Grippers bolt to this piece, the last link of a palletizing robot. Its tool side follows ISO 9409-1-63-4-M6: M6 threads and a 6 H7 pin hole on a 63 mm circle, and a 40 H7 recess, 6 deep.

The other side meets a reducer's output: 54 mm nose, eight M5 threads on a 38 circle starting at 22.5 degrees, and a 4 mm pin hole at radius 23 and 0 degrees. The tool face stands 15 mm from the output face. The reducer's fixed case, 80 mm across, begins 7 mm behind the output face. Twelve M3 cap screws hold it, on a 72 circle starting at 15 degrees, and their heads stand 3 mm proud of it.

To zero the joint, a 4 mm pin must pass through at radius 36 and 30 degrees. The tool's pin hole is at 0 degrees. All angles run counterclockwise, seen from the tool side.

It carries 12 kg and 43 N m at peak. Tools are changed often, in a dusty, sometimes damp room. We make 600 arms a year.

Frequent tool changes wear threads and the centring recess, so I choose C45 steel, turned, drilled and nickel plated.

It is 80 mm across, like the reducer's case, and 17 mm thick. A recess 2 mm deep in the back fits over the 54 mm nose and centres it, 5 mm clear of the fixed case and 2 mm clear of its screws' heads. A small pin with a collar clocks it.

Seven M6 threads and the 6 mm pin hole share the 63 mm circle at 45 degree steps, so the standard's four threads are there with three to spare. A 20 mm bore runs through the middle.

The eight M5 screws sit in counterbores 11.5 mm deep. Their heads end 0.5 mm below the recess floor and can't touch a tool's spigot. The counterbores cut into the recess's wall, and about 39% of its circumference is left as eight lands. That is the price of the 38 mm screw circle.

The model, in FreeCAD:

```python
"""Tool flange."""

import FreeCAD as App
import Part
from FreeCAD import Vector
from math import cos, radians, sin

PITCH = {3: 0.5, 4: 0.7, 5: 0.8, 6: 1, 8: 1.25, 10: 1.5, 12: 1.75}
CLEAR = {3: 3.4, 4: 4.5, 5: 5.5, 6: 6.6, 8: 9, 10: 11, 12: 13.5}
LEAD_IN = 0.5
DIAMOND_COLLAR = 1
DIAMOND_SUNK = 0.2
WAVE_NOSE = 54
WAVE_CIRCLE = 72
WAVE_OUT_CIRCLE = 38
WAVE_OUT_SCREWS = 8
WAVE_DOWEL = (4, 10)
WAVE_DOWEL_R = 23
J4_OUT_Z, FLANGE_Z, FLANGE_D, FLANGE_T = -68, -83, 80, 17
FLANGE_CIRCLE, FLANGE_PILOT, FLANGE_BORE = 63, (40, 6), 20  # ISO 9409-1-63-4-M6: the 6 H7 pin hole lies 45 degrees from the threads, and a tool centres in the 40 H7 recess
J4_ZERO, J4_ZERO_PIN = (WAVE_CIRCLE / 2, 30), 4  # radius, angle: between two case screws


def polar(r, angle):
    return r * cos(radians(angle)), r * sin(radians(angle))


def circle_of(count, d, start=None):
    """Evenly spaced points; by default they straddle the x axis."""
    return [polar(d / 2, (180 / count if start is None else start) + 360 * k / count) for k in range(count)]


def turned(profile):
    """Revolves (radius, height) points about the z axis."""
    points = [Vector(r, 0, z) for r, z in profile]
    face = Part.Face(Part.makePolygon(points + points[:1]))
    return face.revolve(Vector(0, 0, 0), Vector(0, 0, 1), 360)


def drilled(at, d, z0, z1):
    """A round cutter between two heights."""
    return Part.makeCylinder(d / 2, z1 - z0, Vector(at[0], at[1], z0))


# z = 0 is the tool face
OUT_Z = FLANGE_Z - J4_OUT_Z  # the floor of the recess for the drive's nose
R, PILOT_R, BORE_R, NOSE_R = FLANGE_D / 2, FLANGE_PILOT[0] / 2, FLANGE_BORE / 2, WAVE_NOSE / 2

flange = turned([
    (R - LEAD_IN, -FLANGE_T),
    (R, -FLANGE_T + LEAD_IN),
    (R, -LEAD_IN),
    (R - LEAD_IN, 0),
    (PILOT_R + LEAD_IN, 0),
    (PILOT_R, -LEAD_IN),
    (PILOT_R, -FLANGE_PILOT[1]),
    (BORE_R + LEAD_IN, -FLANGE_PILOT[1]),
    (BORE_R, -FLANGE_PILOT[1] - LEAD_IN),
    (BORE_R, OUT_Z),
    (NOSE_R, OUT_Z),
    (NOSE_R, -FLANGE_T + LEAD_IN),
    (NOSE_R + LEAD_IN, -FLANGE_T),
])

holes = []

# counterbored bolts into the drive's output
for p in circle_of(WAVE_OUT_SCREWS, WAVE_OUT_CIRCLE):
    holes.append(drilled(p, 9.5, -FLANGE_PILOT[1] - 5.5, 1))
    holes.append(drilled(p, CLEAR[5], OUT_Z - 0.5, 1))

# tapped holes for the tool
for p in circle_of(8, FLANGE_CIRCLE, 0)[1:]:
    holes.append(drilled(p, 6, -10, 2))
    holes.append(drilled(p, 6 - PITCH[6], -10 - 3 * PITCH[6], 2))

# reamed hole for the tool's dowel
dowel = (FLANGE_CIRCLE / 2, 0)
holes.append(drilled(dowel, 6, -7, 2))
holes.append(drilled(dowel, 6 - 0.2, -8, 2))

# zero pin, right through
holes.append(drilled(polar(*J4_ZERO), J4_ZERO_PIN, -FLANGE_T - 0.5, 2))

# the drive's dowel, from below, counterbored for a diamond pin's collar
wave_dowel = (WAVE_DOWEL_R, 0)
wave_depth = WAVE_DOWEL[1] / 2 + 0.5
holes.append(drilled(wave_dowel, WAVE_DOWEL[0] + 2 * DIAMOND_COLLAR + 0.5, OUT_Z - 1, OUT_Z + DIAMOND_COLLAR + DIAMOND_SUNK))
holes.append(drilled(wave_dowel, WAVE_DOWEL[0], OUT_Z - 1, OUT_Z + wave_depth))
holes.append(drilled(wave_dowel, WAVE_DOWEL[0] - 0.2, OUT_Z - 1, OUT_Z + wave_depth + 1))

for hole in holes:
    flange = flange.cut(hole)

result = flange.removeSplitter()
Part.show(result)
```
